Behind a motor's rear bearing, something must back up the spring washer that preloads it, and keep the magnetic field of the brake in front from the encoder behind.

Datum: the bracket's rear face, a flat ring of 78 mm outside and 48 mm inside diameter, on the shaft axis.

- The wave washer, 46.6 x 39.2 mm, pushes rearward with 90 N at the datum.
- The shaft, 20 mm in diameter, turns at up to 3,000 rpm and ends 1 mm behind the datum. A 12 mm encoder shaft follows it.
- Four M3 threads on a 64 mm circle, every 90° from 0°; two opposite ones also hold the encoder's feet.
- Four M4 screws on the same circle at 45° between them hold the brake through the bracket. Their 7 mm heads bear on this part.
- The encoder's screw heads hang 3.7 mm behind the datum.
- Dry, about 90 °C; 6,000 a year.

Screening asks for soft magnetic steel, and everything else asks only for a flat ring. DC01 sheet does both. One stroke of a compound die cuts the outline, the bore and all eight holes together, and zinc plating keeps rust off.

The ring is 2 mm thick, which leaves 1.7 mm to the encoder's screw heads. The 90 N preload is 22 N for each M3 screw, so stiffness is no concern.

The outside is 76 mm, inside the 78 mm seat, with 2.5 mm of steel beyond the M4 heads. The bore is 24 mm: 2 mm clear of the turning shaft all round, and small enough to back the whole wave washer and cover as much as possible between brake and encoder.

Holes of 3.4 mm take the M3 screws and holes of 4.5 mm the M4 screws. The brake's screws thus clamp the cap as well.

The model, in CadQuery:

```python
"""Bearing cap."""

import math
import cadquery as cq

CLEAR = {2.5: 2.9, 3: 3.4, 4: 4.5, 5: 5.5}  # clearance holes
CAP_OD, CAP_ID, CAP_T, CAP_PCD = 76, 24, 2, 64


def polar(radius, angle):
    return radius * math.cos(math.radians(angle)), radius * math.sin(math.radians(angle))


def circle_of(pcd, count, start=0):
    return [polar(pcd / 2, start + 360 * k / count) for k in range(count)]


CAP_SCREWS = circle_of(CAP_PCD, 4)
BRAKE_MOUNTS = circle_of(CAP_PCD, 4, 45)


def ring_plate(outside, bore, thickness, places, hole):
    return (
        cq.Workplane("XY")
        .circle(outside / 2)
        .circle(bore / 2)
        .pushPoints(places)
        .circle(hole / 2)
        .extrude(thickness)
    )


# also screens the encoder from the brake's field
cap = ring_plate(CAP_OD, CAP_ID, CAP_T, CAP_SCREWS, CLEAR[3]).cut(
    cq.Workplane("XY").pushPoints(BRAKE_MOUNTS).circle(CLEAR[4] / 2).extrude(CAP_T)
)

result = cap
```
